- Fixed anchor for the tension spring of an over-centre cap tensioner.
- Datum: the point where the spring hooks on.
- The anchor hangs from the underside of a 4 mm steel cover, 10 mm above the datum.
- That cover has a slot, 12 mm wide, for the spring. The slot ends 12 mm behind the datum, so solid cover begins there.
- Spring: 10 mm outside diameter, 1.5 mm wire, with a round hook at its end.
- The pull points forward. It turns from 14° below level to about 38° above as the tensioner moves, and peaks near 100 N at about 33° above.
- The hook must turn freely through that angle.
- 300 a year, two per press; indoors, out of sight.

The hook point lies inside the slot and the first solid metal is behind and above it, so the post is a small crank: an eye in front, a foot at the back. It is laser cut from 2 mm S235, welded by its top edge under the cover and coated with the frame.

The eye is a 3 mm hole in a rounded end 7 mm high. The 2 mm rim round it fits inside the hook, whose inner radius is 3.5 mm, and lets it turn.

The foot's top edge runs from 10 to 24 mm behind the hook point. Of this, 12 mm lies under solid cover. At the peak, 100 N makes about 1.8 N m at the weld; 2 x 12² / 6 = 48 mm³ gives 38 MPa. The eye's two sides carry only 100 / 8 mm² = 13 MPa.

CAD program (build123d, mm):

```python
"""Spring post, drawn lying flat: x points back and y up from the hook point, which is the origin, on one face of the sheet."""

from math import radians, sin, tan
from build123d import *

SPRING_POST_DROP = 10
SPRING_POST_L, SPRING_POST_H, SPRING_POST_T, SPRING_POST_HOLE = 24, 7, 2, 3
DOWN = (Align.CENTER, Align.CENTER, Align.MAX)


def outline(*corners):
    """A face through corners (x, y) or (x, y, radius)."""
    points, runs = [Vector(*c[:2]) for c in corners], []
    for k, corner in enumerate(corners):
        p = points[k]
        if len(corner) < 3 or not corner[2]:
            runs.append([p])
            continue
        a, b = (points[k - 1] - p).normalized(), (points[(k + 1) % len(points)] - p).normalized()
        half, r = radians(a.get_angle(b)) / 2, corner[2]
        runs.append([p + a * (r / tan(half)), p + (a + b).normalized() * (r / sin(half) - r), p + b * (r / tan(half))])
    edges = []
    for before, run in zip(runs[-1:] + runs, runs):
        if (run[0] - before[-1]).length > 1e-6:
            edges.append(Edge.make_line(before[-1], run[0]))
        if len(run) == 3:
            edges.append(Edge.make_three_point_arc(*run))
    face = Face(Wire(edges))
    return face if face.normal_at().Z > 0 else -face


def drill(d, points, plane=Plane.XY, depth=None):
    """Holes in the part being built: right through, or from the plane down to depth."""
    with Locations(*[plane.location * Pos(*p) for p in points]):
        Cylinder(d / 2, depth or 2000, align=DOWN if depth else Align.CENTER, mode=Mode.SUBTRACT)


r = SPRING_POST_H / 2
with BuildPart() as post:
    extrude(outline((-r, -r, r), (SPRING_POST_L, -r, 2), (SPRING_POST_L, SPRING_POST_DROP), (SPRING_POST_DROP, SPRING_POST_DROP), (r, r, 2), (-r, r, r)), SPRING_POST_T)
    drill(SPRING_POST_HOLE, [(0, 0)])

result = post.part
```
